We need the cover for the left flank of a robotic mower, between its wheels, under the edge of the top shell.

Datum: midway between the axles, at lawn level; x to the tail, y to the right, z up. The shell's edge runs from (−183, −156, 246) by (−77, −251, 213) and (84, −251, 214) to (176, −139, 245). In front, the nose's skirt ends at x = −182.3; behind, the tail cover begins at x = 182.3. Its screw bosses end at (−166, −149, 237.5), (0, −236, 207.5) and (122, −181, 225.5), for 4.2 mm screws. A lower guard hangs from this cover: its top is at z = 160, with screws at x = ±58.5, y = −213 and −236.5. Between them it has a recess for the hand, 96 mm long, from y = −214 outward and down to z = 117.5.

The wheels have a radius of 99 mm round x = ±234, z = 99, from y = −173 outward. The front one is sprung: it swings up by 4° about y = −55, z = 99, which lifts it some 10 mm at this cover. The space behind needs air from the front.

A hand reaches in near x = 0 and lifts half of a 23.6 kg mower, 116 N. Sun, rain and knocks for years; 60,000 a year.

A visible cover that stands in the sun is moulded in ASA, 3 mm thick.

It starts at x = −182 and ends near 180, with its lower edge at z = 134 and cut back round both wheels. In the middle a notch, 100 mm long at its foot and 23 mm high, lets the hand in. The hand lifts on the notch's edge. Over its 90 mm, the bare 3 mm wall with its square corners would press 116 N on the fingers with 0.43 MPa, which hurts. So a rounded push-on edging of EPDM rubber, 10 mm wide, covers these 90 mm; that brings it down to 0.13 MPa. Its sole, 3 mm thick, leaves the hand 36.5 mm over the floor of the guard's recess. A flange 13 mm wide runs along the top under the shell's edge.

Three wells in it, open upward, take the shell's bosses, which stand on their floors. So the 116 N goes up into the shell by contact and does not hang on the screws, which come from below. Four posts end at z = 160 for the guard. They are cored from above and tied by ribs to each other and to the wall, which keeps the posts' own sinks off the face. The two ribs that meet the wall are thinner than the others: 1 mm at their foot with 0.4° of draft, which gives 1.7 mm under the flange, less than 60% of the wall. With the others' 1.4 mm and 0.6° they would grow to 2.4 mm there, 80% of the wall, and could leave sinks of their own.

Air enters through five slots between slats, set back in the slanting front face. They are shaped so that one slide, moving straight sideways, can form them.

CAD program (build123d, mm):

```python
"""Left cheek."""

import functools
import math
from build123d import *

WALL = 3  # covers and chassis
DRAFT = 1
SIDES = (-1, 1)  # left, right
PILOT, CLEAR, BOSS = 3.3, 4.6, 9  # for 4.2 mm thread-forming screws
SMALL_PILOT = 2.3
SMALL_BOSS = 6.5
SHELL = [  # corner, blend of the shoulder, lip, foot of the lip, shoulder, rim
    (0, 2, (-260, 0, 243), (-272, 0, 247), (-349, 0, 224), (-361, 0, 214)),
    (0, 2, (-259, 38, 243), (-271, 40, 247), (-348, 55, 224), (-359, 66, 214)),
    (24, 2, (-256, 70, 244), (-267, 77, 248), (-343, 86, 224), (-349, 119, 215)),
    (0, 2, (-210, 98, 259), (-214, 105, 261), (-262, 113, 247), (-273, 136, 230)),
    (22, 6, (-160, 122, 274), (-161, 127, 274), (-168, 137, 266), (-183, 156, 246)),
    (12, 26, (-64, 110, 282), (-68, 119, 277), (-100, 166, 262), (-130, 203.5, 229.5)),
    (18, 34, (-16, 135, 282), (-20, 150, 273), (-48, 199, 255), (-77, 251, 213)),
    (0, 34, (40, 126, 280), (40, 142, 271), (20, 196, 254), (0, 251, 213)),
    (16, 34, (100, 115, 277), (100, 131, 268), (82, 192, 253), (84, 251, 214)),
    (0, 18, (140, 107, 275), (140, 123, 266), (127, 160, 258), (130, 195, 231)),
    (16, 3, (170, 101, 273), (172, 115, 263), (168, 126, 259), (176, 139, 245)),
    (20, 2, (206, 94, 271), (218, 104, 261), (238, 107, 258), (245, 119, 245)),
    (26, 2, (219, 62, 272), (233, 68, 263), (290, 89, 256), (317, 101, 245)),
    (0, 2, (222, 30, 274), (236, 34, 265), (300, 45, 258), (325, 45, 245)),
    (0, 2, (223, 0, 274), (237, 0, 265), (301, 0, 258), (326, 0, 245))]
SEAM = 0.3  # between neighbouring covers
SKIRT_Z, CHEEK_Z, SEAM_X = 118, 134, 182
CHEEK_X = -182  # a seam in the crease between skirt and cheeks keeps the melt's way short
FLANGE = 13  # inward, under the rim
SKIRT = [  # belt line and foot, at the shell's stations
    ((-369, 0, 186), (-383, 0, 112)), ((-367, 70, 186), (-381, 80, 112)), ((-357, 128, 187), (-372, 145, 112)), ((-275, 141, 196), (-280, 153, 112)),
    ((-184, 158, 200), (-186, 162, 112)), ((-131, 205, 190), (-132, 206.5, 112)), ((-77.5, 251.6, 180), (-78, 253, 112)), ((0, 251.6, 180), (0, 253, 112)),
    ((84.5, 251.6, 180), (85, 253, 112)), ((131, 196, 190), (132, 197.5, 112)), ((177, 141, 200), (178, 143, 112)), ((246, 123, 200), (247, 125, 112)),
    ((320, 103, 200), (322, 105, 112)), ((327, 50, 200), (329, 50, 112)), ((328, 0, 200), (330, 0, 112))]
GRIP_X, GRIP_Z = 49, 157  # the carrying notch in each cheek; a rubber edging, 10 wide, is pushed onto its upper edge
SKIRT_EDGE = [(-420, SKIRT_Z), (-301, SKIRT_Z), (-298, 150), (-284, 159), (-190, 159), (-174, 178), (-160, 178), (-146, 162), (-135, CHEEK_Z), (-GRIP_X - 1, CHEEK_Z), (-GRIP_X, GRIP_Z - 4), (-GRIP_X + 4, GRIP_Z), (GRIP_X - 4, GRIP_Z),
              (GRIP_X, GRIP_Z - 4), (GRIP_X + 1, CHEEK_Z), (128, CHEEK_Z), (150, 166), (SEAM_X - 2, 188), (SEAM_X, 262), (420, 262)]  # seen from the side
LOUVRE_DEPTH, LOUVRE_BACK, LOUVRE_PITCH, LOUVRE_Z, SLAT = 7, 8.9, 6.4, 194, 2.6
LOUVRE = [(27, 195), (128, 182), (130, 210), (25, 234.5)]  # along the cheek's front face, and height
CHEEK_WELLS = [(-166, 149, 244), (0, 236, 214), (122, 181, 232)]
WELL_DEPTH = 9
GUARD_TOP = 160
GUARD_POSTS, GUARD_POST_TOP = (58.5, (213, 236.5)), 213.5  # a pair each side of the grip


def lean(height, angle=DRAFT):
    return abs(height) * math.tan(math.radians(angle))


def toward(p, q, reach, most=0.45):
    return p + (q - p) * min(reach / (q - p).length, most)


def spans(points, corners):
    """A smooth line from the nose's middle to the tail's as poles of arcs and straights: rounded over corners[i] at a station, or flowing past it."""
    poles = [Vector(points[0].X, points[1].Y / 3, points[0].Z), *points[1:-1], Vector(points[-1].X, points[-2].Y / 3, points[-1].Z)]
    out, start = [], points[0]
    for p, q, r, s in zip(poles, poles[1:], corners, corners[1:]):
        end = toward(p, q, r, 0.45 if s else 0.7) if r else toward(q, p, s, 0.7) if s else (p + q) / 2
        out.append([start, p, end])
        start = end
        if r and s:
            start = toward(q, p, s)
            out.append([end, start])
    return [*out, [start, poles[-1], points[-1]]]


def surface(lines, corners, blends=None):
    """The loft from line to line, on both sides; blends[j] rounds the crease at line j by so much at each station."""
    bands, last = [], lines[0]
    for j, line in enumerate(lines[1:], 1):
        if j in (blends or {}):
            before, after = ([toward(p, q, r, 0.7) for p, q, r in zip(line, lines[k], blends[j])] for k in (j - 1, j + 1))
            bands += [[last, before], [before, line, after]]
            last = after
        else:
            bands.append([last, line])
            last = line
    patches = [patch for band in bands for patch in zip(*(spans(line, corners) for line in band))]
    return [Face.make_bezier_surface([[(p.X, side * p.Y, p.Z) for p in row] for row in patch]) for side in SIDES for patch in patches]


def flat_end(line, corners):
    return Face(Wire([Edge.make_bezier(*[(p.X, side * p.Y, p.Z) for p in span]) for side in SIDES for span in spans(line, corners)]))


def closed(faces):
    """The solid inside the faces. The first face sets which way it is turned: if it comes out inside out, it is sewn from the next one on."""
    solids = (Solid(Shell([*faces[k:], *faces[:k]])) for k in range(len(faces)))
    return next(solid for solid in solids if solid.volume > 0)


def body(lines, corners, blends=None):
    """The solid inside the lines, of which the first and the last are level."""
    return closed([*surface(lines, corners, blends), flat_end(lines[0], corners), flat_end(lines[-1], corners)])


def inset(lines, depth, capped=False):
    """The lines moved into the material by depth. capped: a level face closes the first one."""
    moved = []
    for j, line in enumerate(lines):
        row = []
        for i, p in enumerate(line):
            along = [v.normalized() for v in ([p - line[i - 1]] if i else []) + ([line[i + 1] - p] if i < len(line) - 1 else [])]
            along = along if len(along) == 2 else [Vector(0, math.copysign(1, along[0].Y), 0)]
            across = ([p - lines[j - 1][i]] if j else []) + ([lines[j + 1][i] - p] if j < len(lines) - 1 else [])
            normals = [t.cross(s).normalized() for t in along for s in across] + [Vector(0, 0, 1)] * len(along) * (capped and not j)
            mean = sum(normals, Vector()).normalized()
            step = mean * (-depth * len(normals) / sum(mean.dot(n) for n in normals))
            row.append(p + (Vector(step.X, step.Y, -depth) if capped and not j else step))
        moved.append(row)
    return moved


def skin(lines, corners, wall, blends=None, capped=False):
    """A wall of even thickness under the surface through the lines."""
    inner = inset(lines, wall, capped)
    top = [flat_end(lines[0], corners), flat_end(inner[0], corners)] if capped else surface([lines[0], inner[0]], corners)
    return closed([*surface(lines, corners, blends), *surface(inner, corners, blends), *surface([lines[-1], inner[-1]], corners), *top])


def spread(line, reach, rise=0, z=None):
    """The line moved outward by reach, and up by rise or to the level z."""
    plan = [Vector(p.X, p.Y) for p in line]
    moved = inset([[p + Vector(0, 0, 1) for p in plan], plan], -reach)[1]
    return [Vector(q.X, q.Y, p.Z + rise if z is None else z) for p, q in zip(line, moved)]


def column(table, k):
    return [Vector(row[k]) for row in table]


def grown(points, reach):
    """An anticlockwise polygon, moved outward."""
    out = []
    for a, p, b in zip([points[-1], *points], points, [*points[1:], points[0]]):
        n, m = ((Vector(v) - Vector(u)).normalized().cross(Vector(0, 0, 1)) for u, v in ((a, p), (p, b)))
        q = Vector(p) + (n + m) * (reach / (1 + n.dot(m)))
        out.append((q.X, q.Y))
    return out


def frame(points, z, radius=0, reach=0):
    """A polygon at the level z with rounded corners, grown by reach."""
    if sum(a[0] * b[1] - a[1] * b[0] for a, b in zip(points, [*points[1:], points[0]])) < 0:
        points = points[::-1]
    corners = [Vector(*p, z) for p in grown(points, reach)]
    if not radius:
        return Wire.make_polygon(corners)
    arcs = []
    for a, p, b in zip([corners[-1], *corners], corners, [*corners[1:], corners[0]]):
        u, v = (a - p).normalized(), (b - p).normalized()
        r, half = max(radius + (reach if u.cross(v).Z < 0 else -reach), 0.3), math.radians(u.get_angle(v)) / 2
        arcs.append((p + u * (r / math.tan(half)), p + (u + v).normalized() * (r / math.sin(half) - r), p + v * (r / math.tan(half))))
    return Wire([e for arc, after in zip(arcs, [*arcs[1:], arcs[0]]) for e in (Edge.make_three_point_arc(*arc), Edge.make_line(arc[2], after[0]))])


def stack(points, levels, radius=0, at=Plane.XY):
    """A solid through one outline at several (level, growth)."""
    return Solid.make_loft([at * frame(points, z, radius, reach) for z, reach in levels], ruled=True)


def block(points, root, tip, radius=0, draft=DRAFT, reach=0, at=Plane.XY):
    """An outline at the level root that narrows with its draft toward the level tip."""
    if not draft:
        return Solid.extrude(at * Face(frame(points, root, radius, reach)), at.z_dir * (tip - root))
    return stack(points, [(root, reach), (tip, reach - lean(tip - root, draft))], radius, at)


def oblong(x0, x1, y0, y1):
    return [(x0, y0), (x1, y0), (x1, y1), (x0, y1)]


def brick(x0, x1, y0, y1, z0, z1):
    return Solid.make_box(abs(x1 - x0), abs(y1 - y0), abs(z1 - z0), Plane((min(x0, x1), min(y0, y1), min(z0, z1))))


def peg(x, y, root, tip, d, draft=DRAFT, at=Plane.XY):
    """A round boss or core pin, d across at its tip."""
    base = at * Plane((x, y, root), x_dir=(1, 0, 0), z_dir=(0, 0, tip - root)).location
    r, h = d / 2, abs(tip - root)
    return Solid.make_cone(r + lean(h, draft), r, h, Plane(base)) if draft else Solid.make_cylinder(r, h, Plane(base))


def hole(x, y, z0, z1, d, at=Plane.XY):
    return peg(x, y, z0, z1, d, 0, at)


def rib(a, b, root, tip, thick=1.8, draft=0.6):
    """A wall from a to b, thick at its tip."""
    way = (Vector(b) - Vector(a)).normalized()
    half = way.cross(Vector(0, 0, 1)) * (thick / 2 + lean(tip - root, draft))
    return block([(p.X, p.Y) for p in (Vector(a) + half, Vector(b) + half, Vector(b) - half, Vector(a) - half)], root, tip, draft=draft)


SIDE_VIEW = Plane((0, 0, 0), x_dir=(1, 0, 0), z_dir=(0, -1, 0))  # x, z; extrudes toward -y


def below(profile, half_width=400):
    """All that lies under a line seen from the side."""
    return block([*profile, (profile[-1][0], -100), (profile[0][0], -100)], -half_width, half_width, draft=0, at=SIDE_VIEW)


def cut(*shapes):
    add(list(shapes), mode=Mode.SUBTRACT)


def cup(x, y, mouth, floor, d, wall=2.5):
    """A well for a screw, d across inside: its outside, and its hollow. floor: the level of the face that bears."""
    way = math.copysign(1, floor - mouth)
    return peg(x, y, mouth, floor, d + 2 * wall), peg(x, y, mouth - way * 4, floor - way * wall, d)


def screw_boss(x, y, root, tip, depth, small=False):
    """A boss, and its pilot hole from the tip."""
    way = math.copysign(1, tip - root)
    return peg(x, y, root, tip, SMALL_BOSS if small else BOSS), peg(x, y, tip + way, tip - way * depth, (SMALL_PILOT if small else PILOT) - 0.2, 0.5)


def pads(*pairs):
    """Adds each pair's first solid, and cuts its second."""
    add([pair[0] for pair in pairs])
    cut(*(pair[1] for pair in pairs))


CORNERS = [row[0] for row in SHELL]
RIM = column(SHELL, 5)
SKIRT_LINES = [spread(RIM, -FLANGE, -SEAM - 2), spread(RIM, 0, -SEAM - 1), column(SKIRT, 0), column(SKIRT, 1)]


def louvre_plane():
    """The right cheek's front face: x along it, y up, z inward."""
    a, b = RIM[4], RIM[6]
    along = Vector(b.X - a.X, b.Y - a.Y).normalized()
    return Plane((a.X, a.Y, 0), x_dir=along, z_dir=along.cross(Vector(0, 0, 1)))


def louvre_prism(points, levels, radius=0):
    """Through the cheek's front face along y, the way that the mould's slide goes; levels are (depth, growth)."""
    at = louvre_plane()
    return Solid.make_loft([at * frame(points, z, radius, reach).translate((z * at.x_dir.Y / at.z_dir.Y, 0, 0)) for z, reach in levels], ruled=True)


def louvre_opening(out=6):
    """The scoop with its slats left standing, and the slots between them."""
    x1, through = LOUVRE[1][0], LOUVRE_DEPTH + WALL + 1
    scoop = louvre_prism(LOUVRE, [(-out, 1.7), (-3, 1.5), (LOUVRE_DEPTH, -1)], 3)
    levels = [LOUVRE_Z + k * LOUVRE_PITCH for k in range(7)]
    inner = louvre_prism(LOUVRE, [(LOUVRE_DEPTH - 1, -2.2), (through, -2.5)], 3)
    slots = [inner & louvre_prism(oblong(0, x1 + 9, z + SLAT / 2 + 0.5, z + LOUVRE_PITCH - SLAT / 2 - 0.5), [(LOUVRE_DEPTH - 2, 0), (through + 1, -0.2)]) for z in levels[:5]]
    slats = [louvre_prism(oblong(0, x1 - 7, z - SLAT / 2, z + SLAT / 2), [(LOUVRE_DEPTH + 0.5, 0), (1.5, -0.2)]) for z in levels[:6]]
    return scoop.cut(*slats).fuse(*(s for slot in slots for s in slot.solids()))


def add_wells(wells):
    pads(*(cup(x, y, top, top - WELL_DEPTH, BOSS + 1.4) for x, y, top in wells))
    cut(*(hole(x, y, top - WELL_DEPTH - 1, top, CLEAR) for x, y, top in wells))


@functools.cache
def skirt_wall():
    return skin(SKIRT_LINES, CORNERS, WALL) - below(SKIRT_EDGE)


def make_right_cheek():
    (x0, z0), (x1, z1), at = *LOUVRE[:2], louvre_plane()
    run = math.dist((RIM[4].X, RIM[4].Y), (RIM[6].X, RIM[6].Y))
    under_rim = lambda x: RIM[4].Z + (RIM[6].Z - RIM[4].Z) * x / run - 3.4
    side = lambda u0, u1, drop, depth: at * Wire.make_polygon(
        [(u, z, depth + lean(z - GUARD_TOP)) for u, z in ((u0, z0 - drop), (u1, z1 - drop), (u1 + 2, under_rim(u1 + 2)), (u0 - 2.5, under_rim(u0 - 2.5)))])
    backing = Solid.make_loft([side(x0 - 4.5, x1 + 4.5, 3.3, -1.6), side(x0 - 10.5, x1 - 5.5, 1.4, LOUVRE_BACK)], ruled=True)
    floor = Plane(at.from_local_coords((0, under_rim(0) - 1.6, 0)), z_dir=at.from_local_coords((RIM[4].Z - RIM[6].Z, run, 0)) - at.origin)
    relief = rib(*(tuple(at.from_local_coords((u, 0, 5.6)))[:2] for u in (x0 - 8, x1 - 8)), 250, 200, 3.6).split(floor)
    reach, (inner, outer) = GUARD_POSTS
    posts = [(way * reach, y) for way in SIDES for y in (inner, outer)]
    with BuildPart() as cheek:
        add(skirt_wall() & brick(CHEEK_X, 300, 0, 300, 0, 300))
        add(backing & body([spread(line, -1.5) for line in (spread(RIM, 0, z=250), *SKIRT_LINES[1:])], CORNERS))
        cut(louvre_opening(), relief)
        add_wells(CHEEK_WELLS)
        add([rib((way * reach, a), (way * reach, b), top, GUARD_TOP + 1, thick, draft) for way in SIDES
             for a, b, top, thick, draft in ((inner, outer, GUARD_POST_TOP, 1.4, 0.6), (outer, RIM[7].Y - 0.8, GUARD_POST_TOP - 4, 1, 0.4))])  # those that meet the wall are thinner, against sinks
        pads(*((peg(x, y, GUARD_POST_TOP, GUARD_TOP, 10.5), peg(x, y, GUARD_POST_TOP + 4, GUARD_TOP + 14, 6)) for x, y in posts))  # for the guard, cored from above
        cut(*(screw_boss(x, y, 200, GUARD_TOP, 12)[1] for x, y in posts))
    return cheek.part


with BuildPart() as cheek:
    add(mirror(make_right_cheek(), Plane.XZ, mode=Mode.PRIVATE))

result = cheek.part
```
